Design the piece that hangs a footplate from the ankle pivot of a walking brace, 120 a year, left and right. From the pivot axis: a 12 mm pin runs in two flanged bushes (14 mm outside, 9 mm long overall, flanges 20 × 1 mm) in a fork slot 22.2 mm wide, whose flat roof is 11 mm above the axis and ends 22 mm behind it; a stop screw points down 15 mm ahead, and a sprung 4 mm nose, out of a 16 mm bore, 13 mm behind, each onto a hardened 8 × 20 mm dowel that this piece holds. The footplate's top lies 102 mm below, with M6 screws from underneath at 36, 21 and 6 mm ahead and 9 mm behind; the foot must swing from 21° toes up to 25° toes down, where this piece itself stops it on the roof, and 1,000 N may act 125 mm ahead and 75.5 mm to the side, in wet and grit.

With 125 N m fore and aft and 75.5 N m sideways, this is a bending part, milled from 7075-T6.

- **Upright:** 38 × 8 mm. The two moments give 65 and 186 MPa, about half of yield with the direct load added. Repeated full load is still to be tested.
- **Head:** 20 mm thick, so with both flanges it fills the slot with 0.1 mm of play a side. With the toes 21° up the stop screw presses with 125 / 0.0149 = 8.4 kN. The eye, with 3.5 mm of wall round the bushes, holds about 7.4 kN of it, 3.7 kN a bush. The sideways moment, on bushes whose middles are 12 mm apart, adds up to 75.5 / 0.012 = 6.3 kN to one of them, so that half of the eye holds 10 kN at 143 MPa, under a third of yield.
- **Dowels:** 16 mm ahead and 14.5 mm behind. As the foot turns, their centres stay close under the screw and the nose. They stand 2.5 mm proud of the shoulders.
- **Toes-down stop:** a 25° bevel on the rear shoulder lands flat on the last 2 mm of the roof.
- **Foot:** reaches 80 mm forward, toward the load, and takes 12 mm of M6 thread.

It is symmetrical about its middle plane, so turned over it fits the other leg.

The model, in CadQuery:

```python
"""Stirrup. Turned over, it is the right foot's.
The pivot axis is z; y points up the leg, and the toes point to -x."""

from math import cos, radians, sin, tan
import cadquery as cq

ANKLE_HEIGHT = 115
TOES_DOWN = 25
PITCH = {3: 0.5, 4: 0.7, 5: 0.8, 6: 1, 10: 1.5}
CORE = {3: 2.5, 4: 3.3, 5: 4.2, 6: 5, 10: 8.5}
BEYOND = 130  # cuts of this size run clear of the piece
RISE_R = 10
TONGUE_R = 3.5
ROOF = 11
STIRRUP_Z = 5
STIRRUP_T = 20
UPRIGHT_T = 8
UPRIGHT_W = 38
UPRIGHT_SPAN = (19, 82)
BUSH_OD = 14
EYE_R, SHOULDER_Y, HEAD_X, HEAD_Y, HEAD_TAPER = 10.5, 1.5, (-22, 26), -6, 30
FRONT_PIN_X = -16
REAR_PIN_X = 14.5
THRUST_SEAT_D = 8.03
BASE_X, BASE_H, BASE_BLEND, WEB_RISE = (-80, UPRIGHT_W / 2), 8, 30, 22  # the foot reaches toward the ball of the wearer's
SOLE_T = 5
PLATE_T = 8
STIRRUP_END = SOLE_T + PLATE_T - ANKLE_HEIGHT
STIRRUP_SCREWS = (-36, -21, -6, 9)
STIRRUP_THREAD = 12


def tapped(d, depth):
    """A tapped hole that runs up y from the origin, with the drilled hole and its point below."""
    drill, drilled = CORE[d], depth + 3 * PITCH[d]
    return (
        cq.Workplane("XY")
        .polyline([(0, 0), (d / 2, 0), (d / 2, depth), (drill / 2, depth), (drill / 2, drilled), (0, drilled + 0.3 * drill)])
        .close()
        .revolve(360, (0, 0), (0, 1))
    )


PLUNGER_Z = STIRRUP_Z + STIRRUP_T / 2

THRUST_PINS = [(FRONT_PIN_X, 0), (REAR_PIN_X, 0)]


def stirrup_blank():
    """The bevel on the rear shoulder is the toes-down stop."""
    (front, back), (toe, heel), half, neck = HEAD_X, BASE_X, UPRIGHT_W / 2, HEAD_Y - HEAD_TAPER
    low = (ROOF - back * sin(radians(TOES_DOWN))) / cos(radians(TOES_DOWN))
    bevel, root = back - (SHOULDER_Y - low) / tan(radians(TOES_DOWN)), STIRRUP_END + BASE_H + WEB_RISE
    plan = (
        cq.Sketch()
        .polygon([(heel, STIRRUP_END), (half, neck), (back, HEAD_Y), (back, low), (bevel, SHOULDER_Y), (front, SHOULDER_Y), (front, HEAD_Y), (-half, neck), (-half, root),
                  (toe, STIRRUP_END + BASE_H), (toe, STIRRUP_END), (heel, STIRRUP_END)])
        .vertices(cq.selectors.BoxSelector((front - 1, root - 1, -1), (back + 1, HEAD_Y + 1, 1)))
        .fillet(BASE_BLEND)
        .reset()
    )
    return (
        cq.Workplane("XY", origin=(0, 0, STIRRUP_Z))
        .placeSketch(plan)
        .extrude(STIRRUP_T)
        .union(cq.Workplane("XY", origin=(0, 0, STIRRUP_Z)).circle(EYE_R).extrude(STIRRUP_T))
        .edges("|Z")
        .filter(lambda e: abs(e.Center().x) < EYE_R and abs(e.Center().y - SHOULDER_Y) < 0.01)
        .fillet(TONGUE_R)
    )


upper, lower = UPRIGHT_SPAN
stirrup = stirrup_blank()

relief = cq.Workplane("XY").box(2 * BEYOND, lower - upper + 2 * RISE_R, 4 * RISE_R).edges("|X").fillet(RISE_R)
for side in (-1, 1):
    stirrup = stirrup.cut(relief.translate((0, -(upper + lower) / 2, PLUNGER_Z + side * (UPRIGHT_T / 2 + 2 * RISE_R))))

floor = cq.Plane(origin=(0, 0, STIRRUP_Z))
stirrup = stirrup.cut(cq.Workplane(floor).circle(BUSH_OD / 2).extrude(STIRRUP_T))
stirrup = stirrup.cut(cq.Workplane(floor).pushPoints(THRUST_PINS).circle(THRUST_SEAT_D / 2).extrude(STIRRUP_T))

screw_hole = tapped(6, STIRRUP_THREAD)
for x in STIRRUP_SCREWS:
    stirrup = stirrup.cut(screw_hole.translate((x, STIRRUP_END, PLUNGER_Z)))

result = stirrup
```
